Housing for the drive of a floor robot's brush roller: motor, toothed belt, then a gear pair. Datum: the roller's axis at the housing's inner face; x rearward, y up, z away from the roller, in mm.

- Roller gear at (0, 0), in a 6801 ball bearing (12 × 21 × 5) at z 1 to 6. Its inner ring must run free, and the roller's 6 mm square peg enters from the inner side.
- Pulley gear at (0, 16) on a fixed 4 mm pin; its lower face is at z 6.2. Its pulley is 26.7 over its flange.
- Motor on the inner side at (−22, 32.6): boss 10, two M2.5 threads 16 apart along x. The belt centres, 27.55, must adjust by 0.4 each way.
- A flat lid closes it at z 18.6, with 2.4 holes at (12.2, 29), (−35, 41.6) and (−29.5, 15.7).
- Below the roller's axis there is 12.25 of room.
- Belt pull 2.4 N, 10.5 N when jammed. Hair and dust outside.
- 100,000 a year.

This housing sets a gear centre, a belt centre and a bearing seat, next to a warm motor. I mould it in 30% glass-filled nylon, which stays stiffer there than plain nylon, as one deep tray open toward the lid.

The outline wraps three circles as closely as it can. Round the roller's axis the radius is 12.2 mm, because only 12.25 mm is free below. The full circle would leave 0.05 mm, less than moulded parts scatter, so the housing has a flat 11.9 mm below the axis, which leaves 0.35 mm; the wall there is still 1.1 mm thick. The lid has the same outline, so I ask its designer for the same flat. The floor is 2 mm thick and carries the motor; the side walls are 1.4 mm.

The bearing seat is 20.96 mm, a light press on a straight land of 2.8 mm next to its floor, and widens above so the bearing starts easily. A relief 0.2 mm deep under the bearing leaves the inner ring free.

The pulley's pin is pressed into a 3.96 mm hole through 6 mm of floor and boss. The motor's boss and screws sit in slots that run along the belt's line, 0.4 mm each way, so the belt is set by sliding the motor. With the motor's threads along x, as the brief has them, the belt's teeth would pass 0.4 mm from the axis of the screw at (−14, 32.6), and with the belt on, a driver couldn't reach that screw to lock the setting. So the two screws lie square to the belt's line, at (−17.2, 39) and (−26.8, 26.2), where their axes are 3 mm clear of belt and pulley. This departs from the brief: I ask the designer who places the motor to turn it 53° to match, anticlockwise as seen from the lid. Three bosses take the lid's screws.

The model, in FreeCAD:

```python
"""Belt case."""

import math
import FreeCAD as App
import Part
from FreeCAD import Vector

RIB = 1.4
CORE_DRAFT = 0.6
SMALL_PILOT = 1.7
SMALL_BOSS = 4.8
CASE_WALL = 2
BELT_CASE_W = 18.6
ROLLER_BEARING, ROLLER_BEARING_AT = (12, 21, 5), 1  # 6801, sealed
ROLLER_STAGE = (0.8, 16, 24, 0.1)
PULLEY_AT = (0, ROLLER_STAGE[0] * (ROLLER_STAGE[1] + ROLLER_STAGE[2]) / 2)
BELT_CENTRES, BELT_ANGLE, BELT_SETTING = 27.55, 143, 0.4  # the motor slides so far each way to set the belt
ROLLER_MOTOR_AT = (BELT_CENTRES * math.cos(math.radians(BELT_ANGLE)), PULLEY_AT[1] + BELT_CENTRES * math.sin(math.radians(BELT_ANGLE)))
BELT_LOBES = [(0, 0, 12.2), (*PULLEY_AT, 16), (*ROLLER_MOTOR_AT, 15)]
BELT_FLAT = 11.9  # from the roller's axis down to a flat; 12.25 is free there
BELT_SCREWS = [(12.2, 29), (-35, 41.6), (-29.5, 15.7)]
ROLLER_MOTOR = (27.7, 37.8, 10, 2.3, 18, 16, 2.5)  # RS-385
SIDES = (-1, 1)


def tan(degrees):
    return math.tan(math.radians(degrees))


def polar(r, degrees, about=(0, 0)):
    return about[0] + r * math.cos(math.radians(degrees)), about[1] + r * math.sin(math.radians(degrees))


def hull(*circles, z=0):
    """Outline round circles (x, y, r), listed anticlockwise, at height z."""
    pairs = list(zip(circles, circles[1:] + circles[:1]))
    ways = [math.degrees(math.atan2(b[1] - a[1], b[0] - a[0]) - math.acos((a[2] - b[2]) / math.dist(a[:2], b[:2]))) for a, b in pairs]
    edges = []
    for (a, b), way, after in zip(pairs, ways, ways[1:] + ways[:1]):
        turn = (after - way) % 360
        edges.append(Part.makeLine(Vector(*polar(a[2], way, a), z), Vector(*polar(b[2], way, b), z)))
        edges.append(Part.makeCircle(b[2], Vector(b[0], b[1], z), Vector(0, 0, 1), way, way + turn))
    return Part.Wire(edges)


def oblong(a, b, width):
    return hull((*a, width / 2), (*b, width / 2))


def post(centre, d, root, tip, draft=CORE_DRAFT):
    """A round boss or core pin with diameter d at its tip."""
    base, axis, height = Vector(*centre, root), Vector(0, 0, tip - root), abs(tip - root)
    if draft:
        return Part.makeCone(d / 2 + height * tan(draft), d / 2, height, base, axis)
    return Part.makeCylinder(d / 2, height, base, axis)


def bore(centre, d, z0, z1):
    return post(centre, d, z0, z1, 0)


def pilot(centre, d, mouth, end):
    """A drafted hole for a thread-forming screw, with diameter d half way down."""
    return post(centre, d - abs(end - mouth) * tan(CORE_DRAFT), mouth, end)


def bearing_seat(centre, d, floor, mouth):
    """Grips on a straight land next to its floor, and widens toward the mouth."""
    land = floor + math.copysign(2.8, mouth - floor)
    return [bore(centre, d, floor, land), post(centre, d, mouth, land)]


ROLLER_GEAR_W = (6.3, 9.8)


def belt_outline(grow=0.0, z=0):
    return hull(*((x, y, r + grow) for x, y, r in BELT_LOBES), z=z)


def belt_block(tip, grow=0.0):
    """The belt's outline from the case's mouth down to height tip, narrowing by the draft."""
    narrowing = (BELT_CASE_W - tip) * tan(CORE_DRAFT)
    return Part.makeLoft([belt_outline(grow, BELT_CASE_W), belt_outline(grow - narrowing, tip)], True, True)


def belt_flat():
    """What the flat takes off below the roller's axis; it leans with the drafted walls."""
    top, bottom = -BELT_FLAT, -BELT_FLAT + BELT_CASE_W * tan(CORE_DRAFT)
    profile = Part.makePolygon([
        Vector(-6, top, BELT_CASE_W),
        Vector(-6, bottom, 0),
        Vector(-6, -BELT_FLAT - 12, 0),
        Vector(-6, -BELT_FLAT - 12, BELT_CASE_W),
        Vector(-6, top, BELT_CASE_W),
    ])
    return Part.Face(profile).extrude(Vector(12, 0, 0))


def motor_screws(motor):
    return [(0, k * motor[5] / 2) for k in SIDES]


ROLLER_MOTOR_SCREWS = [polar(y, BELT_ANGLE - 90, ROLLER_MOTOR_AT) for _, y in motor_screws(ROLLER_MOTOR)]  # square to the belt's line, so that a driver passes beside the belt


def setting_slot(at, width):
    outline = oblong(polar(-BELT_SETTING, BELT_ANGLE, at), polar(BELT_SETTING, BELT_ANGLE, at), width)
    return Part.Face(outline).extrude(Vector(0, 0, CASE_WALL))


case = belt_block(0)
case = case.makeChamfer(0.8, [e for e in case.Edges if e.BoundBox.ZMax < 0.1])
case = case.fuse([post(at, SMALL_BOSS, BELT_CASE_W, 2) for at in BELT_SCREWS]).removeSplitter()
case = case.cut(belt_block(CASE_WALL, -RIB)).removeSplitter()

journal, outer, width = ROLLER_BEARING
mouth = ROLLER_BEARING_AT + width - 0.2
case = case.fuse([
    post(PULLEY_AT, 7, 1, ROLLER_GEAR_W[0] - 0.3, 0),
    post((0, 0), outer + 2.4, CASE_WALL - 0.1, mouth),
]).removeSplitter()
case = case.cut([
    bore((0, 0), journal + 0.8, 0, 1),
    bore((0, 0), outer - 2.4, ROLLER_BEARING_AT - 0.2, mouth),
    *bearing_seat((0, 0), outer - 0.04, ROLLER_BEARING_AT, mouth),
    post((0, 0), outer, mouth, mouth - 0.4, 30),
]).removeSplitter()
case = case.cut([
    belt_flat(),
    bore(PULLEY_AT, 3.96, 0, ROLLER_GEAR_W[0]),
    setting_slot(ROLLER_MOTOR_AT, ROLLER_MOTOR[2] + 0.1),
    *(setting_slot(at, 2.7) for at in ROLLER_MOTOR_SCREWS),
    *(pilot(at, SMALL_PILOT, BELT_CASE_W, BELT_CASE_W - 9) for at in BELT_SCREWS),
]).removeSplitter()

result = case
Part.show(result)
```
